Design the carrier that hangs one upright gearmotor from the frame of a small mopping robot, with the motor's axis leaning 3°, top outward. Take the centre of the motor's seat as datum: the 37 mm gearbox stands on it, and its M14 nose, 11 mm long, passes down through it to a 22 mm washer and a 7 mm nut. The frame offers a vertical face 51 mm inboard with two M3 studs 20 mm apart, 11 mm below the underside of a flat bar that is 40 mm wide and lies 70.6 mm above the datum. The pad under the motor pushes up with 2.8 N as far as 49 mm outboard, and any fore-and-aft error steers the robot off line. Floors are wet; 1,000 a year.

The lean has to come out of the bends, so I use only two, both the same way: 57° at the shelf and 30° at the knee. They add up to 87° and leave the 3°. The strip is a 26 mm upright leg, a 50 mm slant and a 50 x 40 mm shelf, laser-cut from 2 mm aluminium 5052 and bent to an inside radius of 2 mm.

The leg's top edge butts against the bar and squares the motor fore and aft. The stud holes are 3.6 mm, loose enough for that edge to seat first.

The pad's moment at the leg is about 2.8 N x 100 mm = 0.28 N m. Across the stud holes, 32.8 mm of metal sees 13 MPa, so bend accuracy matters more than strength, and brackets are gauged in pairs. The nose hole is 14.5 mm, which still clears the thread after powder coating.

CAD program (OpenSCAD, mm):

```openscad
/*
Motor bracket. The origin is the motor's seat; the shelf runs outward along x.
z is the motor's axis, not the vertical, so the upright leg leans 3 degrees inboard here.
*/

$fn = 96;

SHEET = 2;  // aluminium of crossbar and brackets, and their inside bend radius
FRAME_W = 40;
CORNER_R = 2;
BOLT_PITCH = 20;  // the kit's hole grid
LEG_L = 26;  // the leg's top edge butts against the crossbar, which squares it fore and aft
SLANT_L = 50;
SHELF_IN = 24;  // either side of the motor's axis
SHELF_OUT = 26;
KNEE_BEND = 30;
SHELF_BEND = 57;
TILT = 90 - KNEE_BEND - SHELF_BEND;
SIDE_BOLT_DROP = 11;  // below the crossbar's underside
LEG_HOLE = 3.6;  // M3 clearance, coarse, so that the leg's edge seats before its holes do
NOSE_HOLE = 14.5;  // clears M14 after coating
BEND_STEPS = 16;
EPS = 0.01;

// Points in the xz plane
slant = [-cos(SHELF_BEND), sin(SHELF_BEND)];
leg = [-sin(TILT), cos(TILT)];
foot = [-SHELF_IN, 0];
knee = foot + slant * SLANT_L;
top = knee + leg * LEG_L;

// Centres of the two bends
foot_centre = foot + SHEET * [tan(SHELF_BEND / 2), 1];
knee_centre = knee - slant * SHEET * tan(KNEE_BEND / 2) + SHEET * [slant[1], -slant[0]];

function arc(centre, r, start, sweep) = [
    for (i = [0:BEND_STEPS])
        let (a = start + sweep * i / BEND_STEPS)
            centre + r * [cos(a), sin(a)]
];

// One face of the sheet, from shelf to top, with bend radius r
function face(r) = concat(
    [[SHELF_OUT, SHEET - r]],
    arc(foot_centre, r, 270, -SHELF_BEND),
    arc(knee_centre, r, 270 - SHELF_BEND, -KNEE_BEND),
    [top - (r - SHEET) * [cos(TILT), sin(TILT)]]
);

function reversed(points) = [for (i = [len(points) - 1:-1:0]) points[i]];

module profile() {
    polygon(concat(face(SHEET), reversed(face(2 * SHEET))));
}

// Rounds both corners of a sheet end that lies at x = 0 and faces +x
module corner_cutters() {
    for (side = [0, 1])
        mirror([0, side, 0])
            translate([-CORNER_R, FRAME_W / 2 - CORNER_R, 0])
                linear_extrude(2 * (SHEET + EPS), center = true)
                    difference() {
                        square(CORNER_R + EPS);
                        circle(CORNER_R);
                    }
}

difference() {
    rotate([90, 0, 0])
        linear_extrude(FRAME_W, center = true)
            profile();

    translate([SHELF_OUT, 0, 0])
        corner_cutters();

    translate([0, 0, -SHEET - EPS])
        cylinder(d = NOSE_HOLE, h = SHEET + 2 * EPS);

    // Top of the leg: x runs up the leg, z out through the sheet
    translate([top[0], 0, top[1]])
        rotate([0, -90 - TILT, 0]) {
            corner_cutters();
            for (y = [-BOLT_PITCH / 2, BOLT_PITCH / 2])
                translate([-SIDE_BOLT_DROP, y, -EPS])
                    cylinder(d = LEG_HOLE, h = SHEET + 2 * EPS);
        }
}
```
